- Job: gives shoes a grip on a smooth, painted steel deck that people step on beside a patient's chair.
- The deck's flat top is 344 mm wide. Eight patches lie in a row along it, 126 mm from centre to centre.
- Midway between neighbouring patches, on the deck's centreline, lies a round pad of 84 mm diameter.
- Some patches cover two flush screw heads of 9 mm, 133 mm either side of the patch's centre.
- A carriage passes over the deck and must not touch. Its plate is 8 mm above the deck, but the ends of six bolts stand 3 mm out below the plate, which leaves 5 mm.
- Shoes, turning feet, oil from casters, daily disinfectant.
- 1,200 a year.

What is wanted is a thin, grippy sheet that fills the deck around the round pads. NBR rubber stands oil and wear. At 1 mm it leaves 4 mm under the carriage's bolts. A steel-rule die cuts any outline in one stroke, so a curved shape costs no more than a rectangle.

The outline is two round lobes joined by a waist. Each lobe has a 59 mm radius, centred 92 mm from the middle, so the patch is 118 mm wide and 302 mm long. That leaves 8 mm between neighbours and 21 mm to each edge of the flat. A lobe reaches 18 mm beyond the screw's centre and hides its head.

The waist's sides are arcs of 52.5 mm radius about the centres of the round pads, which gives an even 10.5 mm gap round them. At its narrowest the waist is 21 mm wide. The patch is glued down over its whole face.

The model, in CadQuery:

```python
"""Grip patch."""

from math import hypot
import cadquery as cq

PATCH_PITCH = 126
LOBE_Y = 92
LOBE_R = 59

span = hypot(PATCH_PITCH / 2, LOBE_Y)
x, y = PATCH_PITCH / 2 * LOBE_R / span, LOBE_Y * (1 - LOBE_R / span)
tip = LOBE_Y + LOBE_R
waist = PATCH_PITCH / 2 - span + LOBE_R

result = (
    cq.Workplane("XY")
    .moveTo(-x, y)
    .threePointArc((0, tip), (x, y))
    .threePointArc((waist, 0), (x, -y))
    .threePointArc((0, -tip), (-x, -y))
    .threePointArc((-waist, 0), (-x, y))
    .close()
    .extrude(1)
)
```
